This fixed pin holds the ends of two shock absorbers side by side on a tracked vehicle. Measure along its axis from the middle between them, hull side negative.

- Hull side: a 12 mm frame plate with a 14 mm hole, outer face at -76. An M10 screw comes through the hull wall and reaches to -63.5.
- Absorber eyes: bore 16, filling -31.9 to 31.9.
- Two swinging stop fingers rest on a 24 mm diameter, at -40 to -32 and at 32 to 40. The outer one bears on a loose spacer, bore 16.2, from 32.2 to 42.5.
- Outer frame plate: 42.5 to 50.5, hole 10.2. A cover lies at 76.

Each absorber pushes with up to 1540 N, at -22 and 22. Mud, water and salt reach it. It must come off with hand tools. Quantity: 400 a year.

Both frame plates hold the pin, so I treat it as a beam on two supports 122 mm apart. With 1540 N at -22 and 22 the largest moment is 63 N m, which on 16 mm gives 158 MPa. That suits 42CrMo4, turned from bright bar and zinc plated.

Its body steps down outward, so everything slides on from one end. A 13.96 mm pilot sits in the frame plate, with an M10 thread 21 mm deep for the hull screw. Then comes a 24 mm body up to -32, which is itself the inner finger's rest. Its root has spanner flats, 21 across, to hold it against the screw. The 15.94 mm pin carries both eyes and the spacer.

At 42.5 a shoulder meets the outer plate. A plain 9.96 mm pilot takes the side load there, and the M8 thread beyond it only clamps.

CAD program (CadQuery, mm):

```python
"""Shock anchor. Holds the front pair of absorbers; the carrier's fingers rest on its body and on its spacer"""

import math
import cadquery as cq

LEAD = 0.5  # lead-in chamfer
PLAY = 0.5  # end play of a link on each side
PITCH = {3: 0.5, 4: 0.7, 5: 0.8, 6: 1, 8: 1.25, 10: 1.5, 12: 1.75}
TAP_DRILL = {3: 2.5, 4: 3.3, 5: 4.2, 6: 5, 8: 6.8, 10: 8.5}
DRILL_POINT = 140
HULL_Y = 212
TRACK_Y = 300
SPAN, LINK_T = 32, 8  # link plates stand SPAN to each side of the middle
BUSH_40 = (40, 44, 52, 2, 14)
FRAME_U = SPAN + LINK_T + BUSH_40[3] + PLAY
WALL_U = HULL_Y - TRACK_Y
INNER_T = 12
OUTER_T = 8
ROOT_U, STUB_SPIGOT, SPIGOT_L = WALL_U + INNER_T, 14, 6  # smaller than the hull screw's head and seal, so that the frame plate backs the wall under them
STUB_FLATS, FLAT_L = {24: 21, 34: 30}, 10  # for the spanner that holds a stub against its screw, by its diameter
SHOCK_PIN = 16
PIN_PILOT = 9.96
PIN_PILOT_L = 7.5
PIN_STUD_L = 12.5
POST_BAR = 24


def turned(diameter, bottom, top):
    """A plain turned length between two heights."""
    return cq.Workplane("XY", origin=(0, 0, bottom)).circle(diameter / 2).extrude(top - bottom)


def tapped(size, depth, z):
    """A blind tapped hole from z up: the thread, three pitches more of the tap drill, and its point."""
    core, floor = TAP_DRILL[size], z + depth + 3 * PITCH[size]
    point = core / 2 / math.tan(math.radians(DRILL_POINT / 2))
    return (
        cq.Workplane("XZ")
        .polyline([
            (0, z),
            (size / 2, z),
            (size / 2, z + depth),
            (core / 2, z + depth),
            (core / 2, floor),
            (0, floor + point),
        ])
        .close()
        .revolve(360, (0, 0), (0, 1))
    )


pin = SHOCK_PIN
shoulder = SPAN
end = ROOT_U - SPIGOT_L

# z = 0 is midway between the absorbers, the hull side negative
spigot = turned(STUB_SPIGOT - 0.04, end, ROOT_U).faces("<Z").edges().chamfer(LEAD)
bar = turned(POST_BAR, ROOT_U, -shoulder).edges("%CIRCLE").chamfer(LEAD)
journal = turned(pin - 0.06, -shoulder, FRAME_U).faces(">Z").edges().chamfer(0.3)
pilot = turned(PIN_PILOT, FRAME_U, FRAME_U + PIN_PILOT_L).faces(">Z").edges().chamfer(LEAD)
stud = (
    turned(8, FRAME_U + PIN_PILOT_L, FRAME_U + OUTER_T + PIN_STUD_L)
    .faces(">Z").edges().chamfer(0.8)
)

# spanner flats at the root
flats = (
    cq.Workplane("XY", origin=(0, 0, ROOT_U))
    .rarray(1, STUB_FLATS[POST_BAR] + POST_BAR, 1, 2)
    .rect(POST_BAR, POST_BAR)
    .extrude(FLAT_L)
)

result = (
    bar.union(spigot)
    .union(journal)
    .union(pilot)
    .union(stud)
    .cut(tapped(10, 21, end))
    .cut(flats)
)
```
